We need the housing piece that stands between two poles of a 690 V, 100 A rotary knife switch, and keeps their arcs apart. Datum: shaft axis and the centre plane of the first pole; the second pole is at Z 40.5. X is to the back, Y up.

A 30 mm rotor runs through; its blades sweep 35 mm radius in each pole. The first pole's contacts lie in the previous housing with their faces at Z 1.52, and this piece presses on them. Its own contacts, 3.04 thick, are centred on Z 40.5: one above, 62 wide from Y 14 to 28.5, then 40, narrowing to 20 at Y 41.5; two below, 20 wide at X ±21, necked to 13 from Y -27.5 to -32.5. M5 studs pass at Y ±26. The previous housing has 9.9 mm sockets round them, down to Z -10.3; the next has 9.6 mm spigots, 11.5 long. Arc chutes, 25 × 42 mm, enter front and rear. Yearly need: 100,000.

The piece has to insulate two poles from each other and both from the studs, next to arcs. BMC suits that, and compression moulding along the shaft gives both half chambers in one stroke, parted halfway at Z 20.25.

A solid 4 mm web separates the poles. Beside it the material is cored away, leaving a 36 mm bearing ring round the 30.2 mm bore and the tubes round the studs, so no section is needlessly thick. All four chute windows run out to a seam and need no slide.

Spigots 9.6 across and 11.5 long enter the previous housing's sockets. They overlap the seam, so there is no straight path from a contact to the stud in its 5.3 mm bore. On the other face the contact pockets are 2.94 mm deep, 0.1 less than the strip, and the next housing clamps the copper. Ribs fill the necks of the lower contacts against bolt torque.

The part in CadQuery (millimetres):

```python
"""Middle section."""

import cadquery as cq
from math import atan2, copysign, cos, degrees, radians, remainder, sin, tan, tau

PITCH = 40.5
AXIS_Z = 64  # from the shaft to the tip of each terminal
DRAFT = 0.6
TAPER = tan(radians(DRAFT))
FIT, SEAT, RUN = 0.1, 0.15, 0.3  # play of a close fit, of a seat in a moulding, and of what moves or is cut from sheet
PAST = 4  # by which a cut runs out beyond the piece
DEPTH, HEIGHT, FRONT_R, REAR_R = 72, 71, 4, 8
ROOM_W, ROOM_H, CORE_W, WEB = 64, 59, 59, 4
WINDOW_W, WINDOW_H, REBATE_W = 25.2, 42.8, 32.4
STUD_AT = 26
STUD_BORE, BOSS_D, SPIGOT_D, SPIGOT_L = 5.3, 14, 9.6, 11.5  # insulating tubes round the studs
BEARING_D, ROOM_R = 36, 2
FLOOR, TROUGH = 22.6, ((13.5, 29.5), (19.5, 24.5), 28.5)  # the raised floor seats the lower contacts; the blades swing in its troughs
CONTACT_T = 3.04
TERMINAL_W = 20
ROW = 21
SEAM = CONTACT_T / 2
PINCH = 0.1  # the pockets are so much shallower than the strip, so the studs clamp the contacts between the sections
FLARE_FROM, FLARE_W = 41.5, 40
NECK_W, NECK = 13, (27.5, 32.5)  # ribs of the floor lie in both notches and take the lug's torque
ARCH, ARCH_W, ARCH_SPAN = 16.4, 14, 20  # clears the rotor
HORN_LOW, HORN_TOP, HORN_ROOT = 14.2, 28.5, (23, 19.5)
DRUM_D = 30


def both_sides(half):
    """The corners (x, y, radius) of an outline, from those of its +X half."""
    return half + [(-x, y, r) for x, y, r in reversed(half)]


def oblong(x0, x1, width):
    """The sharp corners of a rectangle centred on the X axis."""
    return [(x0, -width / 2, 0), (x1, -width / 2, 0), (x1, width / 2, 0), (x0, width / 2, 0)]


def bends(corners):
    """Each corner of an anticlockwise outline, with the heading into it and its turn."""
    found = []
    for (x0, y0, _), (x, y, r), (x1, y1, _) in zip(corners[-1:] + corners[:-1], corners, corners[1:] + corners[:1]):
        heading = atan2(y - y0, x - x0)
        found.append((x, y, r, heading, remainder(atan2(y1 - y, x1 - x) - heading, tau)))
    return found


def inset(corners, d):
    """The outline moved inward by d; round corners keep their centres and sharp ones stay sharp."""
    moved = []
    for x, y, r, heading, turn in bends(corners):
        reach, middle = d / cos(turn / 2), heading + turn / 2
        radius = (r - d if turn > 0 else r + d) if r else 0
        moved.append((x - reach * sin(middle), y + reach * cos(middle), radius))
    return moved


def rim(corners, z):
    """The start, middle, end and centre of the arc at each corner."""
    arcs = []
    for x, y, r, heading, turn in bends(corners):
        signed = copysign(r, turn)
        reach, middle = signed / cos(turn / 2), heading + turn / 2
        cx, cy = x - reach * sin(middle), y + reach * cos(middle)
        points = [cq.Vector(cx + signed * sin(t), cy - signed * cos(t), z) for t in (heading, middle, heading + turn)]
        arcs.append((*points, cq.Vector(cx, cy, z)))
    return arcs


def cap(arcs):
    edges = []
    for i, (start, middle, end, _) in enumerate(arcs):
        edges.append(cq.Edge.makeLine(arcs[i - 1][2], start))
        if (end - start).Length > 1e-6:
            edges.append(cq.Edge.makeThreePointArc(start, middle, end))
    return cq.Face.makeFromWires(cq.Wire.assembleEdges(edges))


def drafted(corners, z0, z1, taper=TAPER):
    """The outline extruded from z0 to z1, narrowing by the draft."""
    height, z = abs(z1 - z0), min(z0, z1)
    ends = [corners, inset(corners, height * taper)]
    if z1 < z0:
        ends.reverse()
    low, high = rim(ends[0], z), rim(ends[1], z + height)
    faces = [cap(low), cap(high)]
    for i, (_, _, r, _, turn) in enumerate(bends(ends[0])):
        side = [low[i - 1][2], low[i][0], high[i][0], high[i - 1][2]]
        faces.append(cq.Face.makeFromWires(cq.Wire.makePolygon(side, close=True)))
        if r:
            start, _, end, centre = low[i]
            first = (start if turn > 0 else end) - centre
            up = cq.Vector(0, 0, 1)
            wedge = cq.Solid.makeCone(r, ends[1][i][2], height, centre, up, degrees(abs(turn)))
            wedge = wedge.rotate(centre, centre + up, degrees(atan2(first.y, first.x)))
            faces += [f for f in wedge.Faces() if f.geomType() == "CONE"]
    return cq.Workplane(obj=cq.Solid.makeSolid(cq.Shell.makeShell(faces)))


def drafted_round(d, x, y, z0, z1, taper=TAPER):
    """A round pin from z0 to z1, narrowing by the draft."""
    height = abs(z1 - z0)
    return cq.Workplane(obj=cq.Solid.makeCone(d / 2, d / 2 - height * taper, height, cq.Vector(x, y, z0), cq.Vector(0, 0, z1 - z0)))


STUDS = [(0, STUD_AT), (0, -STUD_AT)]
TIP = (TERMINAL_W / 2, AXIS_Z, 1.5)
HORN = [(*HORN_ROOT, 2), (ROW + TERMINAL_W / 2, HORN_LOW, 1.5)]
COMMON_CORNERS = both_sides([(ARCH_W / 2, ARCH, 2), (ARCH_SPAN / 2, HORN_LOW, 2), *HORN, (ROW + TERMINAL_W / 2, HORN_TOP, 3),
                             (FLARE_W / 2, HORN_TOP, 2), (TERMINAL_W / 2, FLARE_FROM, 2), TIP])
LOWER_CORNERS = [(-TERMINAL_W / 2, HORN_LOW, 2), *((x - ROW, y, r) for x, y, r in HORN),
                 *both_sides([(TERMINAL_W / 2, NECK[0], 0.5), (NECK_W / 2, NECK[0], 0.6), (NECK_W / 2, NECK[1], 0.6), (TERMINAL_W / 2, NECK[1], 0.5), TIP])]
LOWER_PAIR = [[(-ROW - x, -y, r) for x, y, r in LOWER_CORNERS],
              [(ROW + x, -y, r) for x, y, r in reversed(LOWER_CORNERS)]]


def room():
    (mouth_in, mouth_out), (bottom_in, bottom_out), bottom = TROUGH
    return both_sides([(mouth_in, -FLOOR, ROOM_R), (bottom_in, -bottom, ROOM_R), (bottom_out, -bottom, ROOM_R), (mouth_out, -FLOOR, ROOM_R),
                       (ROOM_W / 2, -FLOOR, 0.5), (ROOM_W / 2, ROOM_H / 2, ROOM_R)])


def coring(z0, z1):
    """The hollows beside a web, on both sides of the bearing and the stud tubes."""
    tubes = BOSS_D / 2 + RUN
    return (
        drafted(inset(room(), RUN), z0, z1)
        .intersect(drafted(oblong(-CORE_W / 2, CORE_W / 2, HEIGHT), z0, z1))
        .cut(drafted(oblong(-tubes, tubes, HEIGHT), z0, z1, -TAPER))
        .cut(drafted_round(BEARING_D, 0, 0, z0, z1, -TAPER))
    )


def half_chamber(pole, way):
    """What a section gives to the pole beside it: half the chamber, its two windows and their rebates."""
    cheek = pole + way * WINDOW_W / 2
    chamber = drafted(room(), pole + SEAM, cheek)
    chamber = chamber.union(drafted(oblong(-(DEPTH + PAST) / 2, (DEPTH + PAST) / 2, WINDOW_H), pole + SEAM, cheek))
    for x, y in STUDS:
        chamber = chamber.cut(drafted_round(BOSS_D, x, y, pole + SEAM, cheek, -TAPER))
    inner, outer = ROOM_W / 2, DEPTH - ROOM_W / 2
    rebates = [drafted(oblong(x0, x1, WINDOW_H - 2 * RUN), cheek, pole + way * REBATE_W / 2)
               for x0, x1 in [(-outer, -inner), (inner, outer)]]
    return [chamber, *rebates, coring(cheek, pole + way * (PITCH - WEB) / 2)]


def contact_seats(pole):
    """Pockets for the three fixed contacts, and sockets for the spigots of the next section."""
    pockets = [drafted(inset(corners, -SEAT), pole + SEAM, pole - SEAM) for corners in [COMMON_CORNERS, *LOWER_PAIR]]
    sockets = [drafted_round(SPIGOT_D + 2 * SEAT, x, y, pole + SEAM, pole + SEAM - SPIGOT_L - RUN) for x, y in STUDS]
    return pockets + sockets


def spigots():
    return [drafted_round(SPIGOT_D, x, y, SEAM, SEAM - SPIGOT_L) for x, y in STUDS]


def section_block(z0, parting, z1):
    """A section before its chambers are cut, and its bores; both are drafted from the parting."""
    shell = [(-DEPTH / 2, -HEIGHT / 2, FRONT_R), (DEPTH / 2, -HEIGHT / 2, REAR_R),
             (DEPTH / 2, HEIGHT / 2, REAR_R), (-DEPTH / 2, HEIGHT / 2, FRONT_R)]
    holes = []
    for end in (z0 - SPIGOT_L, z1):
        for d, x, y in [(STUD_BORE, *stud) for stud in STUDS] + [(DRUM_D + 2 * FIT, 0, 0)]:
            holes.append(drafted_round(d, x, y, parting, end, -TAPER))
    return drafted(shell, parting, z0).union(drafted(shell, parting, z1)), holes


section, bores = section_block(SEAM, PITCH / 2, PITCH + SEAM - PINCH)
for hollow in half_chamber(0, 1) + half_chamber(PITCH, -1) + contact_seats(PITCH):
    section = section.cut(hollow)
for spigot in spigots():
    section = section.union(spigot)
for bore in bores:
    section = section.cut(bore)

result = section
```
